Design the board at the heart of a round table top. With veneer 0.6 mm thick glued above, below and round the edge, the finished top is 600 mm in diameter. It lies on a flat frame that supports it right out to its rim. Four 4 x 25 mm wood screws come up through the frame's 12 mm deck, heads flush below, on a 440 mm circle. Four M6 bolts end on a 180 mm circle, turned 45 degrees from the screws, and their tips may stand up to 3 mm above the deck. The lower veneer has holes for both, 4.5 mm wide at the screws and 7.5 mm at the bolts. People press 500 N on the middle. The face must stay flat and free of marks from 30 to 65% relative humidity. We need 60 a year.

Flatness through the seasons rules out a solid board, which would swell across its grain and split the veneer. Plywood hardly moves, so the core is an 18 mm sheet, routed round to a radius of 299.35 mm. That leaves room for the 0.6 mm edge veneer and a 0.05 mm glue line.

The frame carries the load, so the screws set the thickness. After 12 mm of deck and 0.6 mm of veneer, 12.4 mm of screw is left in the core. The pilot holes are 2.8 mm in diameter and 13 mm deep, with 5 mm of board above them, so no screw can lift the face.

Over the bolt tips there are four recesses, 7.5 mm wide and 4 mm deep. Without them, a bolt standing proud would hold the top off its frame. All the holes are on the underside, so the board is drilled and cut out in one set-up.

The model, in OpenSCAD:

```openscad
// Top core.

$fn = 96;

TOP_D = 600;
CORE_T = 18;
VENEER = 0.6;
GLUE = 0.05;
CORE_R = TOP_D / 2 - VENEER - GLUE;
BOLT_CIRCLE = 180;
TNUT_HOLE = 7.5;
BOLT_ROOM = 4;  // in the top, over the tips of the apron bolts
TOP_SCREW_CIRCLE = 440;
TOP_PILOT_D = 2.8;
TOP_PILOT_DEPTH = 13;

eps = 0.01;

// Four blind holes on a circle, drilled up from the underside
module hole_ring(circle_d, start, d, depth) {
    for (a = [0 : 90 : 270])
        rotate([0, 0, start + a])
            translate([circle_d / 2, 0, -eps])
                cylinder(d = d, h = depth + eps);
}

difference() {
    cylinder(r = CORE_R, h = CORE_T, $fn = 720);
    hole_ring(TOP_SCREW_CIRCLE, 45, TOP_PILOT_D, TOP_PILOT_DEPTH);
    hole_ring(BOLT_CIRCLE, 0, TNUT_HOLE, BOLT_ROOM);
}
```
